- Six of these hold an alternator's stator core inside its round shell and keep a cooling duct open between the two.
- Datum: the machine's axis, and the middle of the core's length.
- The core is 664 mm in diameter and 500 mm long. It has six grooves along its back, 20.2 mm wide, with their floors 329.86 mm from the axis.
- The shell's bore is 700 mm. It is slid on over the core and these pieces, and the core is wound after that. No torch or tool reaches into the duct.
- End windings reach 300 mm from the axis.
- Peak torque is 2987 N m. A short circuit starts at 6.3 kA, 8.4 times rated current. Let the torque rise likewise to 25 kN m, or 12.6 kN on each piece.
- 2400 a year.

Standard bright drawn square bar of 20 mm, in S235, fits this job as it comes, so the only work is sawing. Hot-rolled bar may be 0.5 mm oversize, too wide for the groove. In its 2 mm deep groove it cannot slip round the core. Its two outer edges just touch the shell, which centres the core and leaves an 18 mm duct between the bars.

The bar is 560 mm long, so it stands 30 mm out of the core at each end. Only there can a torch reach it to weld it to the shell. Both sides at both ends give 4 × 30 = 120 mm of weld. With a throat of 3 mm, a short circuit loads it to 12,600 / (120 × 3) = 35 MPa. The bar ends lie 30 mm outside the end windings, so they do not touch them.

The bar itself is strong enough. It passes its load to the shell only at its ends, so each end carries 6,300 N through 20 × 20 mm: 16 MPa in shear. The middle of the weld is 15 mm from the core, which adds 6,300 × 15 / (20³ / 6) = 71 MPa in bending. S235 yields at 235 MPa. It stays bare, as it is welded on both sides.

CAD program (FreeCAD, mm):

```python
"""Core bar.

x runs along the machine's axis, with the middle of the core's length at x = -550.
z = 0 is the floor of the core's groove, 329.86 mm from the axis.
"""

import FreeCAD as App
import Part
from FreeCAD import Vector

CORE_X = (-800, -300)
CORE_BAR = 20
CORE_BAR_X = (CORE_X[0] - 30, CORE_X[1] + 30)

result = Part.makeBox(
    CORE_BAR_X[1] - CORE_BAR_X[0],
    CORE_BAR,
    CORE_BAR,
    Vector(CORE_BAR_X[0], -CORE_BAR / 2, 0),
)
Part.show(result)
```
